This block turns the fingers of a right prosthetic hand. It sits between the index and middle finger bars, 15.5 mm apart. Toward the drive pinion, the middle bar ends within 8 mm of the pivot. The origin is the finger pivot, and heights run from the index bar.
- Two bushes, 6.53 mm outside, reach 4 mm into it from either end.
- A 5 mm pin at (12, 0) drives both bars and the thumb's link.
- Drive pinion: 9 teeth, module 0.6, shift +0.6, at 22.8 mm. Seen from the block it moves from 148° (open) to 104° (closed). Its teeth reach to 24.5 mm, and a frame plate lies at 25 mm.
- Link: 5.6 mm wide, with an 8 mm eye round the pin, between heights of 1 and 6 mm. It leaves the pin at 137° open and 103° closed.
- A 4 mm by 6 mm polyurethane plug must stop the link at full opening.
- Torque: 10.6 N m in use, 21.6 N m when forced.
- 600 a year.

Gear, hub and end stop are one piece of 16MnCr5, milled, hobbed and case-hardened on the teeth. Only 44° of a wheel is used, so 12 teeth of a 67-tooth gear are cut, with spare at both ends of the stroke.

Forced, the teeth carry up to 21.6 / 0.0201 = 1,075 N. To spread that, the toothed rim runs on past the middle bar to a height of 23.5 mm. With the link's pocket below, the face is 17.3 mm wide.

The pocket is 6.2 mm deep. In it stand the hub, a rib and an end wall, which reach the index bar on either side of the link. The rib's round end holds the plug in a 3.8 mm bore, 0.8 mm proud. If the plug is squeezed flat, the steel rib itself stops the link.

The part in build123d (millimetres):

```python
"""Right sector block. The index bar lies at z = 0, and heights run toward -Z: the left block is drawn upward, then mirrored."""

from functools import cache
from math import acos, atan2, cos, degrees, dist, hypot, pi, radians, sin, tan
from build123d import *

LOW = (Align.CENTER, Align.CENTER, Align.MIN)
SOFT_PRESS = 0.2


def polar(radius, angle, centre=(0, 0)):
    return centre[0] + radius * cos(radians(angle)), centre[1] + radius * sin(radians(angle))


def bearing(start, end):
    return degrees(atan2(end[1] - start[1], end[0] - start[0]))


PRESSURE_ANGLE, BACKLASH = 20, 0.03
RING_GEAR = (0.3, 56, -0.15)
RING_BORE, RING_ROOT = 16.3, 17.5
OUTPUT_GEAR, WHEEL_GEAR = (0.5, 14, 0.2), (0.5, 42, -0.2)
PINION_GEAR, SECTOR_GEAR = (0.6, 9, 0.6), (0.6, 67, -0.6)
TIP_CUT = {PINION_GEAR: 0.14}  # the addendum is shortened, for a tip land of 0.4 modules
SPLINE_BORE = 5.1
SPLINE_ROOT = 6.4
SPLINE_PLAY = 0.05
INNER_TEETH = {RING_GEAR: (RING_BORE, RING_ROOT, BACKLASH), PINION_GEAR: (SPLINE_BORE, SPLINE_ROOT, SPLINE_PLAY)}


def centres(a, b):
    return a[0] * (a[1] + b[1]) / 2


def tip_diameter(gear):
    return gear[0] * (gear[1] + 2 + 2 * gear[2]) - 2 * TIP_CUT.get(gear, 0)


DRIVE = (36, 0)
COUNTER = (DRIVE[0] + centres(OUTPUT_GEAR, WHEEL_GEAR), 0)
KNUCKLE = polar(centres(PINION_GEAR, SECTOR_GEAR), -48, COUNTER)
THUMB = (63, 22.3)
FINGERS_OPEN = -16
KNUCKLE_CRANK, THUMB_TAIL, LINK_LENGTH = 12, 12.6, 36.5
DRIVE_LEVEL = 6
BAR_T, FINGER_PITCH = 3, 18.5
INDEX, MIDDLE, RING, LITTLE = (-20.5 + k * FINGER_PITCH for k in range(4))  # middles of the bars
BAR_GAP = FINGER_PITCH - BAR_T
BLOCK_R, BLOCK_EDGES, BLOCK_HUB, BLOCK_WALL, SECTOR_TEETH = 18.8, (-4.6, 7.4), 5.2, 2.2, 12
RIM_FROM, RIM_TOP = 12.5, DRIVE_LEVEL - 1.5  # beyond this chord the toothed rim runs on past the middle bar, for a face of 17
SECTOR_PHASE = 18 * 360 / SECTOR_GEAR[1]  # its first tooth
SECTOR_SPAN = (SECTOR_PHASE - 2.5, SECTOR_PHASE + (SECTOR_TEETH - 1) * 360 / SECTOR_GEAR[1] + 2.5)
LINK_W = 5.6
LINK_PIN = 5
LINK_POCKET = 6.2
BLOCK_H = RIM_TOP - INDEX - BAR_T / 2
BUSH_D = 6.5
KNUCKLE_PIN = LINK_PIN
OPEN_STOP, BUFFER, BUFFER_PROUD = (22.5, 4.2), (4, 6), 0.8  # how far along the link, and the rib's radius; diameter and length
BUFFER_SEAT = BUFFER[0] - SOFT_PRESS


def flank(gear, inner=False):
    """(radius, angle from the middle) along a tooth's side, from root to tip; in a ring, along a gap's side."""
    module, teeth, shift = gear
    angle, pitch = radians(PRESSURE_ANGLE), module * teeth / 2
    base = pitch * cos(angle)
    root, tip, play = pitch - (1.25 - shift) * module, tip_diameter(gear) / 2 + 0.03, -BACKLASH
    if inner:
        bore, bottom, play = INNER_TEETH[gear]
        root, tip = bore / 2 - 0.05, bottom / 2
    thick = pi / 2 + 2 * shift * tan(angle) + play / module
    start = max(base, root)
    radii = [root] * (root < base) + [start, (2 * start + tip) / 3, tip]
    rolls = [acos(min(base / r, 1)) for r in radii]
    return [(r, degrees(thick / teeth + tan(angle) - angle - tan(roll) + roll)) for r, roll in zip(radii, rolls)]


@cache
def tooth_gaps(gear, inner=False, count=None):
    """What the hob or the broach takes out. A tooth is centred on +X; in a ring, a gap."""
    pitch = 360 / gear[1]
    one = [polar(r, a) for r, a in flank(gear, inner)]
    other = [polar(r, -a if inner else pitch - a) for r, a in flank(gear, inner)]
    with BuildSketch() as gap:
        with BuildLine():
            ThreePointArc(*one[-3:])
            ThreePointArc(*other[-3:])
            Polyline(*one[-3::-1], *other[:-2])
            Polyline(one[-1], *[polar(tip_diameter(gear) / 2 + 0.3, pitch / 2)] * (not inner), other[-1])
        make_face()
    with BuildSketch() as gaps:
        with PolarLocations(0, count or gear[1], 0, pitch * (count or gear[1])):
            add(gap.sketch)
    return gaps.sketch


def plate(sketch, thick, start=0):
    with BuildPart() as part:
        with BuildSketch(Plane.XY.offset(start)):
            add(sketch)
        extrude(amount=thick)
    return part.part


BLOCK_HOLES = [((0, 0), BUSH_D), ((KNUCKLE_CRANK, 0), KNUCKLE_PIN)]


def linkage(fingers):
    """For an angle of the fingers: the knuckle pin, the thumb's tail pin and the thumb's angle."""
    pin = polar(KNUCKLE_CRANK, fingers, KNUCKLE)
    far = dist(pin, THUMB)
    tail = bearing(THUMB, pin) - degrees(acos((far**2 + THUMB_TAIL**2 - LINK_LENGTH**2) / (2 * far * THUMB_TAIL)))
    return pin, polar(THUMB_TAIL, tail, THUMB), tail + 180


def beside_link(gap):
    """A spot of the block at this distance from the link's edge, when the hand is open."""
    way = bearing(*linkage(FINGERS_OPEN)[:2]) - FINGERS_OPEN
    return polar(LINK_W / 2 + gap, way + 90, polar(OPEN_STOP[0], way, (KNUCKLE_CRANK, 0)))


BUFFER_AT = beside_link(BUFFER[0] / 2)


def stop_rib():
    """The hub, and the rib whose round end holds the buffer."""
    radius, hub = OPEN_STOP[1], BLOCK_HUB - 0.2
    end = beside_link(BUFFER_PROUD + radius)
    sides = [bearing((0, 0), end) + k * degrees(acos((hub - radius) / hypot(*end))) for k in (-1, 1)]
    with BuildSketch() as rib:
        Circle(hub)
        Polygon(polar(hub, sides[0]), *[polar(radius, a, end) for a in sides], polar(hub, sides[1]), align=None)
        with Locations(end):
            Circle(radius)
    return rib.sketch


def block_sketches():
    """The block's outline with the sector's blank, and the hub, rib and wall that stand beside the link."""
    rib = stop_rib()
    tip, (low, high) = tip_diameter(SECTOR_GEAR) / 2, BLOCK_EDGES
    nose = [((BLOCK_R**2 - y**2) ** 0.5, y) for y in (low, 0, high)]
    first, last = (polar(tip, a) for a in SECTOR_SPAN)
    rear = polar(BLOCK_HUB, 235)
    with BuildSketch() as body:
        with BuildLine():
            ThreePointArc(*nose)
            Line(nose[2], (9, high))
            RadiusArc((9, high), polar(tip - 3, SECTOR_SPAN[0] - 2), 11)
            Line(polar(tip - 3, SECTOR_SPAN[0] - 2), first)
            RadiusArc(first, last, -tip)
            Polyline(last, polar(tip - 3, SECTOR_SPAN[1] + 2), rear)
            RadiusArc(rear, (0, -BLOCK_HUB), -BLOCK_HUB)
            Line((0, -BLOCK_HUB), nose[0])
        make_face()
    with BuildSketch() as stands:
        add(body.sketch)
        with Locations((BLOCK_R, 0)):
            Rectangle(BLOCK_R / 2, 2 * BLOCK_R, mode=Mode.INTERSECT)
        Circle(BLOCK_R - BLOCK_WALL, mode=Mode.SUBTRACT)
        add(rib)
    return body.sketch, stands.sketch


def rim_sketch():
    """The part of the block that stands beside the middle bar."""
    body, middle = block_sketches()[0], sum(SECTOR_SPAN) / 2
    with BuildSketch() as rim:
        add(body)
        with Locations(polar(RIM_FROM + BLOCK_R / 2, middle)):
            Rectangle(BLOCK_R, 2 * BLOCK_R, rotation=middle, mode=Mode.INTERSECT)
    return rim.sketch


@cache
def make_left_sector_block():
    (body, stands), rim = block_sketches(), rim_sketch()
    gaps = Rot(0, 0, SECTOR_PHASE - 360 / SECTOR_GEAR[1]) * tooth_gaps(SECTOR_GEAR, count=SECTOR_TEETH + 1)
    with BuildPart() as block:
        add(plate(stands, LINK_POCKET))
        add(plate(body, BAR_GAP - LINK_POCKET, LINK_POCKET))
        add(plate(rim, BLOCK_H - BAR_GAP, BAR_GAP))
        add(plate(gaps, BLOCK_H - LINK_POCKET, LINK_POCKET), mode=Mode.SUBTRACT)
        for spot, d in BLOCK_HOLES:
            with Locations(spot):
                Hole(d / 2)
        with Locations(BUFFER_AT):
            Cylinder(BUFFER_SEAT / 2, BUFFER[1], align=LOW, mode=Mode.SUBTRACT)
    return block.part


part = make_left_sector_block()
plane = Plane.XY

with BuildPart() as piece:
    add(mirror(part, plane, mode=Mode.PRIVATE))

result = piece.part
```
